- Joins the right front suspension to the steered spindle of a 3.3 kg off-road truck.
- Datum: where wheel axis and kingpin cross. The kingpin's top leans back 10 degrees.
- Lower arm: a 3 mm pin runs fore and aft, 17 mm below and 9 mm inboard, between ears 16.4 mm apart.
- Upper link: its ball is held by an M3 screw 24 mm above and 9 mm inboard, and seats 4 mm behind the datum.
- Spindle: 30 mm long along the kingpin. Beyond each end a flanged bush, 4.5 mm across, leaves a 4.3 mm gap for this part.
- The spindle's barrel is 20.4 mm across, starts 2 mm inboard, and must turn 28 degrees each way.
- A drive shaft passes through along the wheel axis. At assembly its end, with a 12 mm cross pin, must pass too.
- Landing: 81 N upward at the wheel.
- Mud, water, stones; 20,000 a year.

I make it a C: an upright 4 mm back plate with two ears that reach out to the kingpin. Glass-filled nylon, injection moulded, gives the ears and bosses in one piece.

The plate's outer face lies 7 mm inboard. The spindle's barrel meets it at 31 degrees, so the required 28 stays free. A window of 13 x 17 mm passes the shaft's 12 mm cross pin.

The ears are 3.9 mm thick at the kingpin, which leaves 0.2 mm of play on each side in the 4.3 mm gaps. If one ear takes the whole 81 N, 7 mm from the plate, the lower one's root sees about 23 MPa. The upper ear leans past the plate's narrow top, which backs only about 6 mm of its 9.3 mm width, so its root sees about 35 MPa. Moist glass-filled nylon breaks at about 100 MPa, so both hold.

The lower boss is 16 mm long and fits between the arm's ears with 0.2 mm at each end. The upper boss is 8 mm long, with a pilot hole for the link's screw.

The ears lean with the kingpin. Their 4.55 mm holes are drilled after moulding, in a jig that sets the 10 degrees.

CAD program (FreeCAD, mm):

```python
"""Right carrier."""

import FreeCAD as App
import Part
from FreeCAD import Vector
from math import atan2, copysign, cos, radians, sin, tan

DRAFT = 1
PILOT = 2.5
PIN_HOLE = 3.15
BUSH_HOLE = 4.55
HUB_BACK = 9
HUB_LOW = 17
HUB_HIGH = 24
KINGPIN_BOSS = 15
BUSH = 4.3
CASTER = 10


def outline(points, z, inset=0.0):
    """A closed wire at height z through counterclockwise (u, v, corner radius), moved in by inset."""
    p, n = [Vector(q[0], q[1], z) for q in points], len(points)
    way = [(p[(i + 1) % n] - p[i]).normalize() for i in range(n)]
    corners = []
    for i, q in enumerate(points):
        a, b = way[i - 1], way[i]
        turn = atan2(a.cross(b).z, a.dot(b))
        at = p[i] + (b - a) * (inset / sin(turn))
        if len(q) > 2:
            r = q[2] - copysign(inset, turn)
            back = r * tan(abs(turn) / 2)
            middle = at + (b - a).normalize() * (r / cos(turn / 2) - r)
            corners.append((at - a * back, middle, at + b * back))
        else:
            corners.append((at,))
    edges = []
    for c, d in zip(corners, corners[1:] + corners[:1]):
        if len(c) > 1:
            edges.append(Part.Arc(*c).toShape())
        edges.append(Part.LineSegment(c[-1], d[0]).toShape())
    return Part.Wire(edges)


def pad(points, z0, z1, draft=DRAFT):
    """A drafted block, full size at z0 and narrowing towards z1."""
    ends = [outline(points, z, abs(z - z0) * tan(radians(draft))) for z in (z0, z1)]
    return Part.makeLoft(ends, True, True)


def oblong(u0, u1, v0, v1, r):
    return [(u0, v0, r), (u1, v0, r), (u1, v1, r), (u0, v1, r)]


def prism(points, along):
    """The polygon through points, extruded by the vector along."""
    return Part.Face(Part.makePolygon(points + points[:1])).extrude(along)


def pin(v, d, half):
    """A cylinder along X at the back of the hub."""
    return Part.makeCylinder(d / 2, 2 * half, Vector(-half, v, -HUB_BACK), Vector(1, 0, 0))


def upright(width):
    """The back of a hub, with bosses for the outer pin and the camber link: z outward from the kingpin, v up."""
    points = [
        (-7.8, -HUB_LOW), (7.8, -HUB_LOW), (7.8, -11),
        (width, -6, 5), (width, 9, 5), (3.8, 17, 5),
        (3.8, HUB_HIGH), (-3.8, HUB_HIGH),
        (-3.8, 17, 5), (-width, 9, 5), (-width, -6, 5), (-7.8, -11),
    ]
    return (
        pad(points, -HUB_BACK, -HUB_BACK - 2)
        .fuse(pad(points, -HUB_BACK, -HUB_BACK + 2))
        .fuse(pin(-HUB_LOW, 7.6, 8))
        .fuse(pin(HUB_HIGH, 7, 4))
    )


def carrier_moulding(hand):
    """Its kingpin leans back; hand is 1 on the left and -1 on the right."""
    part = upright(9.6)
    for side in (-1, 1):
        y = side * (KINGPIN_BOSS + BUSH / 2)
        plan = prism(
            [Vector(x, y - 3, z) for x, z in
             [(-4.7, -HUB_BACK), (4.7, -HUB_BACK), (4.3, 4.4), (-4.3, 4.4)]],
            Vector(0, 6, 0),
        )
        top = [e for e in plan.Edges if e.BoundBox.ZMin > 4 and e.BoundBox.XLength < 1]
        plan = plan.makeFillet(4, top)
        section = prism(
            [Vector(-5, y - 2.04, -HUB_BACK), Vector(-5, y + 2.04, -HUB_BACK),
             Vector(-5, y + 1.9, 5), Vector(-5, y - 1.9, 5)],
            Vector(10, 0, 0),
        )
        lug = plan.common(section)
        lug.rotate(Vector(0, 0, 0), Vector(0, 0, 1), -hand * CASTER)
        part = part.fuse(lug)
    for z in (-2, 2):
        part = part.cut(pad(oblong(-6.5, 6.5, -8, 9, 3), z - HUB_BACK, -HUB_BACK))
    return part.cut(pin(-HUB_LOW, PIN_HOLE, 9)).cut(pin(HUB_HIGH, PILOT, 5))


hand = -1

kingpin = Part.makeCylinder(BUSH_HOLE / 2, 44, Vector(0, -22, 0), Vector(0, 1, 0))
kingpin.rotate(Vector(0, 0, 0), Vector(0, 0, 1), -hand * CASTER)

result = carrier_moulding(hand).cut(kingpin).removeSplitter()
Part.show(result)
```
